- Clamps a toy quadcopter's foam body onto its frame and gives the child an on-off control on top.
- Sizes in mm; datum on the floor under the rotor centre, x forward, y left, z up.
- Foam: recess 31.9×22.1 with round lobes 6.5 across at the screws, floor z 27.8, with a 28×17.6 well and, at the screws, four holes 5.45 across through it. The foam must be pinched, not just covered. The jet's stepped back runs on through this part: z 30.4 to |y| 6.2, 29.7 from 7 to 8.3, 29 from 9.
- Frame: four bosses, drafted to 3.05 across at their tops, z 25, at (±12.7,±9.6), for 1.4×5 screws with 2.7 heads. Its roof, z 21.6, has a window at (−6,5.7) and is solid at (6,−5.7). Only one way round may fit.
- Switch: stem 2.4 across at (3,0), top z 27.8, travel 0.2, force 1.6 N.
- An aerial wire crosses the well at x 9.4, up to z 27.5.
- 100,000 a year; tools open in one line.

The control has to move 0.35 mm at its plunger, 0.15 mm of play and then 0.2 mm against 1.6 N, many times over. In polypropylene the cover itself can do that, so no separate button is needed. A 0.5 mm slit frees an 8.6 mm disc, except for a neck on its tail side. Neck and crown are 0.9 mm thick and bend together. The plunger's tip stands at z 27.95, 0.15 mm above the stem, so the switch isn't held down at rest.

Four bosses reach down to the frame, with sockets 1 mm deep that centre the cover. The screw heads sink into 3 mm counterbores. Two ribs press 0.5 mm into the foam.

A peg at (−6, 5.7) enters the roof's window. Turned round, it lands on solid roof and the cover stands up. Slit and sign are open to the top, plunger and peg to the bottom, so a plain two-part injection mould makes it.

The part in CadQuery (millimetres):

```python
"""Cover."""

import math

import cadquery as cq

SPINE_PROFILE = [(6.2, 30.4), (7, 29.7), (8.3, 29.7), (9, 29)]  # y, z from the crown outward
SPINE_BLEND_R = 1
COVER_L = 31.4
COVER_W = 21.6
COVER_SEAT = 27.8
CROWN_T = 0.9  # in polypropylene, the button's neck and the crown behind it bend as one flexure
COVER_SCREWS = (25.4, 19.2)
EAR_D = 6
COUNTERBORE_D = 3
COVER_BOSS_D = 5.2
COVER_SCREW_SEAT = 26
COVER_SPIGOT = 1  # how far the cover's bosses reach down over the frame's
COVER_KEY_AT = (-6, 5.7)  # a peg that enters a window of the roof; turned round, the cover stands on it
COVER_KEY = (1.2, 2)  # diameter at its tip, and how far it enters
PINCH_RIB = (18, 1.2, 0.5)  # length, width and how far it sinks into the foam
BUTTON_D = 8.6
BUTTON_SLIT = 0.5
BUTTON_SWEEP = 286
SYMBOL_R = 2.9
SYMBOL_W = 1.1
SYMBOL_DEPTH = 0.15
PLUNGER_D = 1.6
PLUNGER_X = 3.4
PLUNGER_PLAY = 0.15
WALL = 1
DRAFT = 1
POD_DRAFT = 0.6
LEAD_IN = 0.3
ROOF_TOP = 21.6
SCREW_HOLE_D = 1.6
BOSS_D = 3.2
BOSS_TOP = COVER_SCREW_SEAT - WALL
BOARD_T = 0.8
BOARD_Z = 15
SWITCH = (4.5, 4.5, 12)  # tactile switch with a long stem
BOARD_TOP = BOARD_Z + BOARD_T


def level(z):
    return cq.Workplane("XY", origin=(0, 0, z))


def corners(size):
    return [(sx * size[0] / 2, sy * size[1] / 2) for sx in (1, -1) for sy in (1, -1)]


def spine(under):
    """The stepped back that runs through foam and cover alike, with its shoulders blended."""
    half = [*SPINE_PROFILE, (SPINE_PROFILE[-1][0], under)]
    shoulders = [y for y, z in SPINE_PROFILE[::2]]
    return (
        cq.Workplane("YZ")
        .polyline(half[::-1] + [(-y, z) for y, z in half])
        .close()
        .extrude(COVER_L / 2, both=True)
        .edges("|X")
        .filter(lambda e: round(abs(e.Center().y), 3) in shoulders)
        .fillet(SPINE_BLEND_R)
    )


def cover_plate(z, height):
    return (
        level(z).rect(COVER_SCREWS[0], COVER_W).extrude(height)
        .union(level(z).rect(COVER_L, COVER_SCREWS[1]).extrude(height))
        .union(level(z).pushPoints(corners(COVER_SCREWS)).circle(EAR_D / 2).extrude(height))
    )


def arc_slot(z, radius, sweep, width):
    """A C with round ends that opens toward the tail."""
    inner, outer = radius - width / 2, radius + width / 2
    c, s = math.cos(math.radians(sweep / 2)), math.sin(math.radians(sweep / 2))
    return (
        level(z)
        .moveTo(outer * c, -outer * s)
        .threePointArc((outer, 0), (outer * c, outer * s))
        .tangentArcPoint((inner * c, inner * s), relative=False)
        .threePointArc((inner, 0), (inner * c, -inner * s))
        .tangentArcPoint((outer * c, -outer * s), relative=False)
        .close()
    )


crown, flange = SPINE_PROFILE[0][1], SPINE_PROFILE[-1][1]
tip, spigot, key_tip = BOARD_TOP + SWITCH[2] + PLUNGER_PLAY, BOSS_TOP - COVER_SPIGOT, ROOF_TOP - COVER_KEY[1]
screws = corners(COVER_SCREWS)

cover = cover_plate(COVER_SEAT, flange - COVER_SEAT).union(spine(COVER_SEAT))
# cored under the crown
cover = cover.cut(
    level(COVER_SEAT)
    .rect(COVER_L - 2 * WALL, 2 * SPINE_PROFILE[0][0])
    .extrude(crown - CROWN_T - COVER_SEAT, taper=15)
)
# and under its two steps
cover = cover.cut(
    level(COVER_SEAT)
    .rect(COVER_L - 2 * WALL, 2 * SPINE_PROFILE[2][0] - WALL)
    .extrude(SPINE_PROFILE[2][1] - CROWN_T - COVER_SEAT, taper=15)
)
cover = cover.union(
    level(flange).pushPoints(screws).circle(COVER_BOSS_D / 2).extrude(spigot - flange, taper=POD_DRAFT)
)
# sockets that centre it on the frame's bosses
cover = cover.cut(level(spigot).pushPoints(screws).circle(BOSS_D / 2).extrude(COVER_SPIGOT))
cover = cover.cut(level(spigot).pushPoints(screws).circle(BOSS_D / 2 + LEAD_IN).extrude(LEAD_IN, taper=45))
# ribs that pinch the foam on the frame's roof
cover = cover.union(
    level(COVER_SEAT)
    .pushPoints([(0, -COVER_SCREWS[1] / 2), (0, COVER_SCREWS[1] / 2)])
    .rect(*PINCH_RIB[:2])
    .extrude(-PINCH_RIB[2], taper=15)
)
cover = cover.cut(
    level(COVER_SCREW_SEAT)
    .pushPoints(screws)
    .circle(COUNTERBORE_D / 2)
    .extrude(crown - COVER_SCREW_SEAT, taper=-POD_DRAFT)
)
cover = cover.cut(level(crown).pushPoints(screws).circle(SCREW_HOLE_D / 2).extrude(spigot - crown))
# frees the button on its neck
cover = cover.cut(
    arc_slot(crown, (BUTTON_D + BUTTON_SLIT) / 2, BUTTON_SWEEP, BUTTON_SLIT).extrude(-CROWN_T)
)
# on-off sign
cover = cover.cut(arc_slot(crown, SYMBOL_R, BUTTON_SWEEP, SYMBOL_W).extrude(-SYMBOL_DEPTH))
cover = cover.cut(
    level(crown).center(-SYMBOL_R / 2, 0).slot2D(SYMBOL_R + SYMBOL_W, SYMBOL_W).extrude(-SYMBOL_DEPTH)
)
# plunger
cover = cover.union(
    level(tip).center(PLUNGER_X, 0).circle(PLUNGER_D / 2).extrude(crown - CROWN_T - tip, taper=-3 * DRAFT)
)
# key
cover = cover.union(
    level(key_tip)
    .center(*COVER_KEY_AT)
    .circle(COVER_KEY[0] / 2)
    .extrude(crown - CROWN_T / 2 - key_tip, taper=-DRAFT)
)

result = cover
```
